Each wheel of a small robot is guided by two equal, parallel links, one above the other. Design the link.

- It joins two parallel 8 mm pins, 85 mm apart.
- At both ends it sits in a fork with a 38.4 mm gap, and turns on flanged bushes: 10 mm outside, with a flange 15 mm across and 1 mm thick, one from each side.
- It swings through 34 degrees, always loaded, on wet and gritty ground.
- The springs act elsewhere. The link sees up to 3.0 kN along its length from a loaded, skidding tyre, and 34 N m about a vertical axis when the wheel brakes.
- No sideways rattle in the fork.
- The same piece must serve above and below, left and right: 1,200 a year.

Braking tries to swing the wheel fore and aft, so the link should be broad rather than thick. I make it 36 mm wide and 12 thick. With a flange at each side it fills 38 of the fork's 38.4 mm. Alone, that would leave 0.4 mm of free play, and the link would knock sideways each time the wheel brakes or pulls away. So a steel shim washer, 8 x 14 and 0.15 mm thick, goes between each flange and the fork, four to a link, which leaves 0.1 mm in all to turn in; where the gap measures more, or the flanges less, one shim is thicker by as much. A shim on each side also holds the flanges' rims off the radii in the fork's corners, which reach in by up to 0.09 mm there. The weakest section is at the bores, where 6 of the eye's 16 mm are left. Even if one link took all 34 N m, it would see about 26 MPa there. Lengthwise, 3.0 kN on the same 216 mm² is 14 MPa.

The ends are 16 mm round eyes with 3 mm of wall round the bushes, blended into the bar. A 3 mm pocket on one face takes out weight where the stress is low.

The link is milled from 6061 flat bar. Both bores are reamed in one set-up, because pins that aren't parallel would bind the pair of links. It is symmetrical end to end, so either end fits either pin. The pocket must face down, so that it holds no water.

The part in FreeCAD (millimetres):

```python
"""Wishbone."""

import math

import FreeCAD as App
import Part
from FreeCAD import Vector

LEAD = 0.5  # lead-in chamfer
ARM_L = 85
ARM_W = 36  # with two 1 mm flanges and two 0.15 mm shims it fills 38.3 of the fork's 38.4
ARM_T = 12
EYE_D = 16
ARM_POCKET = (24, 56, 3)
BUSH_D = 10
WINDOW_R = 5.5


def oblong(length, width, height, r, at=(0, 0, 0)):
    box = Part.makeBox(length, width, height, Vector(at[0] - length / 2, at[1] - width / 2, at[2]))
    corners = [e for e in box.Edges if e.BoundBox.ZLength > height / 2]
    return box.makeFillet(r, corners)


def holes(shape, d, depth, places, along, lead=0):
    for p in places:
        shape = shape.cut(Part.makeCylinder(d / 2, depth, p, along))
        if lead:
            shape = shape.cut(Part.makeCone(d / 2 + lead, d / 2, lead, p, along))
    return shape


def side_point(y, z):
    return Vector(-ARM_W / 2, y, z)


def arc(a, b, c):
    return Part.Arc(side_point(*a), side_point(*b), side_point(*c)).toShape()


def line(a, b):
    return Part.LineSegment(side_point(*a), side_point(*b)).toShape()


# fillet between eye and arm: its centre, its two ends and its middle
eye_r = EYE_D / 2
half_t = ARM_T / 2
cz = half_t + WINDOW_R
cy = math.sqrt((eye_r + WINDOW_R) ** 2 - cz**2)
ey = cy * eye_r / (eye_r + WINDOW_R)
ez = cz * eye_r / (eye_r + WINDOW_R)
mid = (math.atan2(cz, cy) + math.pi + 1.5 * math.pi) / 2
my = cy + WINDOW_R * math.cos(mid)
mz = cz + WINDOW_R * math.sin(mid)

side = Part.Wire([
    arc((ey, ez), (-eye_r, 0), (ey, -ez)),
    arc((ey, -ez), (my, -mz), (cy, -half_t)),
    line((cy, -half_t), (ARM_L - cy, -half_t)),
    arc((ARM_L - cy, -half_t), (ARM_L - my, -mz), (ARM_L - ey, -ez)),
    arc((ARM_L - ey, -ez), (ARM_L + eye_r, 0), (ARM_L - ey, ez)),
    arc((ARM_L - ey, ez), (ARM_L - my, mz), (ARM_L - cy, half_t)),
    line((ARM_L - cy, half_t), (cy, half_t)),
    arc((cy, half_t), (my, mz), (ey, ez)),
])
piece = Part.Face(side).extrude(Vector(ARM_W, 0, 0))
piece = piece.cut(oblong(*ARM_POCKET, WINDOW_R, (0, ARM_L / 2, -ARM_T / 2)))
for s in (1, -1):
    places = [Vector(s * ARM_W / 2, y, 0) for y in (0, ARM_L)]
    piece = holes(piece, BUSH_D, ARM_W / 2, places, Vector(-s, 0, 0), LEAD)

result = piece
Part.show(result)
```
